Two rubber lip seals keep air out of a vacuum pump where its shaft comes out. They would groove the shaft in time, so they run on a renewable sleeve.

Positions run from the shaft's shoulder, z = 0.

- Shaft: seat of 25 diameter from z = 0 to 38, then smaller; the shoulder is 28 in diameter.
- A coupling hub presses on the sleeve's other end at z = 43, with 15 kN.
- Lip seals for a 32 shaft touch at about z = 13 and z = 33, with oil between them.
- Outside is air at 1 bar, inside is vacuum. Nothing may leak between sleeve and shaft.
- 2900 rpm, run-out of the track 0.02 at most, up to 100 °C.
- It must come off by hand on site. 300 a year, besides spares.

The lips rub at π × 0.032 × 48.3 = 4.9 m/s, so the track must be hard and smooth. Above 4 m/s lip seals ask for at least 55 HRC. 42CrMo4 is turned from tube and hardened to 55 to 57 HRC, with a temper of only 150 °C.

The bore is 25.01, a push fit on the seat. It is ground first, and both ends and the track are ground from it. Square ends matter because the hub's 15 kN would otherwise tilt the sleeve and spoil the run-out. The track is plunge-ground, so that no spiral marks pump oil past the lips.

A push fit leaks, so an O-ring sits in a groove inside, from z = 32 to 34.4, still on the full seat. The wall there is 2.1 thick, and the clamping force gives 15,000 / 197 = 76 MPa.

Both ends taper over 4 mm to 29 diameter, to let the lips slide on. Tapers to 30 would be 1 mm too large: for a 32 shaft the taper should start at about 29, or a lip may catch on the edge and be cut. Each end keeps a flat face 1.5 wide. The 28 shoulder, cut by a slot 5 wide in the shaft, bears on 79 mm² of it, so the highest pressure is 15,000 / 79 = 190 MPa, which steel can take.

The model, in build123d:

```python
"""Wear sleeve. The renewable track of both lip seals. The hub screw clamps it between the coupling and the shaft's shoulder."""

from build123d import *

CASING_END = 150
PLATE_T = 60
PLATE_END = CASING_END + PLATE_T
DRIVE_COVER_L = 73
BRACKET_AT, BRACKET_L = PLATE_END + DRIVE_COVER_L, 169
MOTOR_AT = BRACKET_AT + BRACKET_L
BREAK = 0.5
SLEEVE_CORD, THIN_CORD, CORD, PORT_CORD = 1.8, 2.65, 3.55, 5.3  # ISO 3601 O-rings, squeezed 22 to 24%
GROOVES = {SLEEVE_CORD: (2.4, 1.4), THIN_CORD: (3.6, 2.0), CORD: (4.8, 2.7), PORT_CORD: (7.0, 4.0)}  # width and depth
WEAR_AT = 288
WEAR_SEAT = 25
WEAR_D, WEAR_PLAY, WEAR_RAMP, WEAR_RING_AT = 32, 0.01, 4, 32  # the sleeve under the lip seals, a push fit on its seat
WEAR_END_D = 29  # the small end of its tapers, over which the lips slide on
COUPLING_AT = 373
JAW_GAP = 20
HUB_L = {"pump": 32, "motor": MOTOR_AT - COUPLING_AT - JAW_GAP / 2}  # one stops on the wear sleeve, the other on the motor shaft's shoulder
WEAR_L = COUPLING_AT - JAW_GAP / 2 - HUB_L["pump"] - WEAR_AT


def outline(points, plane=Plane.XY):
    """A closed outline; a third number rounds that corner, or chamfers it if it is negative."""
    with BuildSketch() as sketch:
        with BuildLine():
            Polyline(*[p[:2] for p in points], close=True)
        make_face()
        for u, v, size in (p for p in points if len(p) > 2):
            corner = sketch.vertices().sort_by_distance((u, v, 0))[0]
            if size > 0:
                fillet(corner, size)
            else:
                chamfer(corner, -size)
    return plane * sketch.face()


def half_section(points):
    """A sketch of (radius, z), to revolve about Z."""
    return outline(points, Plane.XZ)


r, bore, (wide, deep) = WEAR_D / 2, (WEAR_SEAT + WEAR_PLAY) / 2, GROOVES[SLEEVE_CORD]
track = [(WEAR_END_D / 2, 0), (r, WEAR_RAMP), (r, WEAR_L - WEAR_RAMP), (WEAR_END_D / 2, WEAR_L)]
groove = [(bore, WEAR_RING_AT + wide), (WEAR_SEAT / 2 + deep, WEAR_RING_AT + wide), (WEAR_SEAT / 2 + deep, WEAR_RING_AT), (bore, WEAR_RING_AT)]
with BuildPart() as part:
    revolve(half_section([(bore, 0, -BREAK), *track, (bore, WEAR_L, -BREAK), *groove]))

result = part.part
```
